In a toy robot's gearbox this compound gear takes the drive from one shaft to the next. Axial places are from the case's middle plane. All teeth are module 0.5, 20°.

It is driven by a 10-tooth pinion, shifted +0.35, with teeth from 2.6 to 6, on a shaft 11.25 away. That pinion is in one piece with a 32-tooth wheel, 8.3 in tip radius, which lies from 0.2 to 2.6 and so turns close behind this gear. It drives a 36-tooth wheel, shifted −0.35, on a shaft 11.5 away. That wheel's teeth lie from 6.8 to 10.8, but it slides back by up to 1.1 when its overload clutch slips, and must stay in mesh. A coil spring, 4.4 across, surrounds the driven shaft behind it. The case's bosses leave room from 2.9 to 11.1. The gear spins freely on a fixed 2 mm steel pin.

The driven wheel's torque is 0.11 N m at slip, 0.14 at worst. Speed is about 270 rpm, greased. 100,000 a year.

The distances settle the teeth: 2 × 11.25/0.5 − 10 = 35 on the wheel, and 2 × 11.5/0.5 − 36 = 10 on the pinion. Acetal runs greased on the steel pin without a bush, in a 2.15 mm bore, and moulds both gears in one piece.

The pinion is shifted by +0.35, which removes most of the undercut that ten teeth would have. The wheel is shifted by −0.35, which keeps the centre distance. Its tip radius is 9.1 mm, and it passes the spring by 0.2 mm.

The pinion's teeth run from 5.7 to 10.9, so the driven wheel can slide back 1.1 mm in full mesh. At 0.14 N m a tooth carries 0.14/0.009 = 15.6 N. Over 4 mm of width, with a form factor of about 0.3, that is 26 MPa, which acetal bears.

Three gates around the wheel's back fill it evenly and keep it round. They sit in 0.3 mm dimples, so no stub rubs on the driving gear's large wheel, which passes 0.5 mm behind.

The part in CadQuery (millimetres):

```python
"""Third gear."""

import math
import cadquery as cq

MODULE, BACKLASH, SHIFT = 0.5, 0.08, 0.35
THIRD_BACK = 3.1
PINION_TEETH = 10
THIRD_TEETH = 35
SHAFT_D = 2
RUN = 0.15
CLUTCH_Z = 10.8
GATE_R, GATE_D, GATE_DIMPLE = 5, 0.8, (2.2, 0.3)  # the wheel is gated at three sunk points on its back


def sin(angle):
    return math.sin(math.radians(angle))


def cos(angle):
    return math.cos(math.radians(angle))


def tan(angle):
    return math.tan(math.radians(angle))


def polar(radius, angle):
    return (radius * cos(angle), radius * sin(angle))


def gear(count, shift, z0, z1):
    """An involute gear of 20 degrees, with a tooth on +X and its root inside the base circle."""
    pitch = MODULE * count / 2
    base, tip, root = pitch * cos(20), pitch + MODULE * (1 + min(shift, 0.25)), pitch - MODULE * (1.25 - shift)
    involute = lambda r: math.degrees(math.tan(a := math.acos(base / r)) - a)
    half = lambda r: math.degrees((MODULE * (math.pi / 2 + 2 * shift * tan(20)) - BACKLASH / 2) / (2 * pitch)) + involute(pitch) - involute(max(r, base))
    middle = (base + tip) / 2

    outline = cq.Workplane("XY", origin=(0, 0, z0)).moveTo(*polar(root, half(root) - 360 / count))
    for at in (360 * k / count for k in range(count)):
        outline = (
            outline.lineTo(*polar(root, at - half(root)))
            .lineTo(*polar(base, at - half(base)))
            .threePointArc(polar(middle, at - half(middle)), polar(tip, at - half(tip)))
            .lineTo(*polar(tip, at + half(tip)))
            .threePointArc(polar(middle, at + half(middle)), polar(base, at + half(base)))
            .lineTo(*polar(root, at + half(root)))
        )
    return outline.close().extrude(z1 - z0)


def dimple(back):
    """The stub of each gate stands in a dimple, under the wheel's back."""
    d, deep = GATE_DIMPLE
    return (
        cq.Workplane("XZ", origin=(GATE_R, 0, back))
        .polyline([
            (0, 0),
            (d / 2, 0),
            (d / 2 - deep, deep),
            (GATE_D / 2, deep),
            (GATE_D / 2, 0.05),
            (0, 0.05),
        ])
        .close()
        .revolve(360, (0, 0, 0), (0, 1, 0))
    )


part = gear(THIRD_TEETH, -SHIFT, THIRD_BACK, 5.7).union(gear(PINION_TEETH, SHIFT, 5.7, CLUTCH_Z + 0.1))
part = part.cut(cq.Workplane("XY").circle((SHAFT_D + RUN) / 2).extrude(12))
for k in range(3):
    part = part.cut(dimple(THIRD_BACK).rotate((0, 0, 0), (0, 0, 1), 120 * k))

result = part
```
